Two driven wheels on one axle would spin a robot's body instead of moving it. A tail behind the axle must take that reaction to the floor.

Datum: the floor under the axle's middle; x along the axle, y to the rear, z up, in mm.

- Two lugs under the body have inner faces at x = ±53.5, from z 63 to 76. Each is 27 thick and has 4.5 holes along x at y 56, 64 and 89, z 70.
- The body's underside is flat at z 76, back to about y 158.
- The tail touches the floor about 320 behind the axle and ends before y 370.
- Load: 11 N upward at the foot from both motors stalled, besides its share of the robot's weight.
- In reverse it must ride over strips 5 high.
- The lugs' spacing varies by a few tenths from body to body.
- Dry indoor floors; two needed a year.

At two a year I print it in PA12 powder, which allows sloping beams and mounting blocks in one piece.

Two beams, 12 mm wide and 10.5 mm high, run back under the body, bend down about 166 mm behind the axle and fall at 23.5 degrees. Each carries 5.5 N over 222 mm: 1,220 N mm on a section modulus of about 180 mm³ gives 7 MPa, which leaves ample room in PA12 for the robot's weight.

The beams converge and join only at the foot. The two root blocks can therefore spring apart or together and lie flat on their lugs. Each block also reaches up to the body's underside. M4 inserts at y 56 and 89, the widest pair of holes, take bolts through the lugs.

The foot is 28 mm wide and its rear edge slopes at 55 degrees. A tongue 4 mm wide carries that slope up to 7 mm, above the 5 mm strips.

The part in build123d (millimetres):

```python
"""Tail."""

import math
from build123d import *

FLOOR = 76
CRADLE_X = 53.5
LUG_BOTTOM = 63
TAIL_HOLES, TAIL_HOLE_Z = (56, 64, 89), 70
TAIL_BOLTS = (TAIL_HOLES[0], TAIL_HOLES[2])
M4_INSERT = 5
BEAM_W, BEAM_H, BEAM_R = 12, 10.5, 3.5
BEAM_Z, BEAM_KNEE, BEAM_BEND_R, BEAM_FALL, BEAM_TOE_IN = 68.5, 166, 110, 23.5, 8
BEAM_END, BEAM_END_X = 321, 9
FOOT_Y, FOOT_W, FOOT_T, FOOT_R = (312, 328), 28, 3, 2.5
SKI_Y, SKI_W, SKI_H, SKI_ANGLE = 325.5, 4, 7, 55  # the foot turns up between the beams, to back over a sill
ROOT_Y, ROOT_X, BEAM_START = (50, 98), 34, 91
DOWN = (Align.CENTER, Align.CENTER, Align.MAX)


def polar(centre, radius, angle):
    return centre[0] + radius * math.cos(math.radians(angle)), centre[1] + radius * math.sin(math.radians(angle))


def across(x):
    """The side view's plane at x."""
    return Plane.YZ.offset(x)


def tail_foot():
    with BuildPart() as foot:
        with BuildSketch():
            with Locations((0, sum(FOOT_Y) / 2)):
                RectangleRounded(FOOT_W, FOOT_Y[1] - FOOT_Y[0], FOOT_R)
        extrude(amount=FOOT_T)
        fillet(foot.edges().group_by(Axis.Z)[-1], 2)
        chamfer(foot.edges().group_by(Axis.Z)[0], 0.6)
        ramp = Plane((0, SKI_Y, 0), x_dir=(1, 0, 0), z_dir=(0, *polar((0, 0), 1, SKI_ANGLE + 90)))
        split(bisect_by=ramp)
        with Locations(ramp):
            Box(SKI_W, SKI_H / math.sin(math.radians(SKI_ANGLE)), FOOT_T - 0.5, align=(Align.CENTER, Align.MIN, Align.MIN))
        fillet(foot.edges().filter_by(Axis.X).sort_by(Axis.Z)[-1], 2)
    return foot.part


toe_in, fall = math.radians(BEAM_TOE_IN), math.radians(BEAM_FALL)
course = Plane((BEAM_END_X + (BEAM_END - BEAM_START) * math.tan(toe_in), BEAM_START, 0), x_dir=(-math.sin(toe_in), math.cos(toe_in), 0), z_dir=(math.cos(toe_in), math.sin(toe_in), 0))
knee = (BEAM_KNEE - BEAM_START) / math.cos(toe_in)
with BuildPart() as tail:
    with BuildLine(course) as spine:
        FilletPolyline((0, BEAM_Z), (knee, BEAM_Z), (knee + (BEAM_Z + BEAM_H) / math.tan(fall), -BEAM_H), radius=BEAM_BEND_R)
    with BuildSketch(Plane(course.origin + (0, 0, BEAM_Z), x_dir=course.z_dir, z_dir=course.x_dir)):
        RectangleRounded(BEAM_W, BEAM_H, BEAM_R)
    sweep(path=spine.line)
    with BuildSketch(across(0)) as envelope:  # cuts the beam off at the floor and rounds its end
        with BuildLine():
            Polyline((0, 0), (BEAM_END, 0), (BEAM_END, 4), (BEAM_END - 10, 13), (BEAM_END - 10, FLOOR), (0, FLOOR), close=True)
        make_face()
        fillet(envelope.vertices().group_by(Axis.X)[-1].sort_by(Axis.Y)[-1], 6)
    extrude(amount=CRADLE_X, mode=Mode.INTERSECT)

    # Root block. The beams meet only at the foot, so each block springs flat onto its lug
    with BuildSketch(Plane.XY.offset(LUG_BOTTOM - 0.5)):
        with Locations((ROOT_X, ROOT_Y[0])):
            RectangleRounded(CRADLE_X - ROOT_X, ROOT_Y[1] - ROOT_Y[0], 2, align=Align.MIN)
    extrude(amount=FLOOR - LUG_BOTTOM + 0.5)
    with Locations(across(CRADLE_X)), Locations(*[(y, TAIL_HOLE_Z) for y in TAIL_BOLTS]):
        Cylinder(M4_INSERT / 2, 9.5, align=DOWN, mode=Mode.SUBTRACT)
    mirror(about=Plane.YZ)
    add(tail_foot())

result = tail.part
```
